This screw turns a motor's rotation into the lift that tunes a vacuum capacitor. Heights are from the top face of its thrust bearing.

- Bearing: 8 × 16 × 5 mm, below the datum. The screw goes in from above.
- Side bearing: a bronze bush of 8.02 mm bore, from -5.1 to -7.5 mm. Its lower face can take upward thrust; the screw may rise only 0.05 mm.
- Nut: greased bronze, 5/16-18 UNC, 12 mm long. Its lower end travels from -43.0 to -22.8 mm, with free depth to -52 mm.
- Coupling: a 6.35 mm bore with two flats at 90°, each 2.84 mm from the axis, from +9 to +18.5 mm. It must be free to slide 1.5 mm either way.
- Load: 200 N downward, held without power. A stalled motor gives 0.26 N m and about 410 N either way.
- Up to 600 rpm; 50,000 sweeps.
- Quantity: 2,000 a year.

The setting must hold with the motor off. The thread's lead angle is atan(1.411/(π × 7.02)) = 3.7°, and greased bronze on steel at a friction of 0.10 holds up to about 6.6°.

I turn the screw from 303 stainless steel, which cuts freely, then mill the flats and slot. The thread's core of about 30 mm² sees an axial stress of 410/30 = 14 MPa in a stall.

The thread is 34 mm long: 12 mm of nut, 20.2 mm of travel, 1 mm for the tip's chamfer and 0.8 mm spare. Its 7.91 mm crest passes through the bearing and bush. Above it, a 7.97 mm journal runs in the bush, and a 13 mm shoulder rests on the bearing.

A groove at the bush's lower face takes an 8 mm circlip, which limits the rise to 0.05 mm. The thread stops 1.65 mm short of the groove.

The 6.32 mm shaft ends at +17 mm, 1.5 mm short of the end of the coupling's flats. Its own flats are 10 mm long, so the coupling can slide down 1.5 mm. When it slides up as far, 6.5 mm of flat still drive it.

CAD program (CadQuery, mm):

```python
"""Lead screw. z = 0 is the face of the shoulder that lies on the bearing."""

import cadquery as cq

FIT = 0.03  # play of a sliding or centring fit, off the shaft
EDGE = 0.3
SCREW_D = 7.94
LEAD = 1.411
HOUSING_TOP = 137
JOURNAL_D = 8
BEARING_H = 5
FLOOR_T = 1.5
FLOOR_Z = HOUSING_TOP - BEARING_H - FLOOR_T
THRUST_T = 1
SHAFT_D, SHAFT_L, SHOULDER_D, SHOULDER_T = 6.35, 16, 13, 1
FLAT_L = 10
OVER_FLAT = 6
SLOT_W = 1.5
SLOT_H = 2.5
SCREW_L, THREAD_L = 44, 34  # under the shoulder
RING_T = 0.8
GROOVE_D = 7.6
GROOVE_W = 0.9
END_PLAY = 0.05
GROOVE_Z = FLOOR_Z - THRUST_T - END_PLAY - RING_T - HOUSING_TOP
SHAFT_TIP = SHOULDER_T + SHAFT_L

crest, journal, shaft = SCREW_D - FIT, JOURNAL_D - FIT, SHAFT_D - FIT
screw = (
    cq.Workplane("XY", origin=(0, 0, -SCREW_L))
    .circle(crest / 2).extrude(THREAD_L)
    .faces("<Z").edges().chamfer(0.7 * LEAD)
    .faces(">Z").workplane().circle(journal / 2).extrude(GROOVE_Z - (THREAD_L - SCREW_L))
    .faces(">Z").workplane().circle(GROOVE_D / 2).extrude(GROOVE_W)
    .faces(">Z").workplane().circle(journal / 2).extrude(-(GROOVE_Z + GROOVE_W))
    .faces(">Z").workplane().circle(SHOULDER_D / 2).extrude(SHOULDER_T)
    .faces(">Z").edges().chamfer(EDGE)
    .faces(">Z").workplane().circle(shaft / 2).extrude(SHAFT_L)
    .faces(">Z").edges().chamfer(EDGE)
)

tip = cq.Workplane("XY", origin=(0, 0, SHAFT_TIP))
slot = tip.transformed(rotate=(0, 0, 45)).box(SHAFT_D, SLOT_W, 2 * SLOT_H)
flats = tip.pushPoints([(OVER_FLAT, 0), (0, OVER_FLAT)]).box(SHAFT_D, SHAFT_D, 2 * FLAT_L)

result = screw.cut(slot).cut(flats)
```
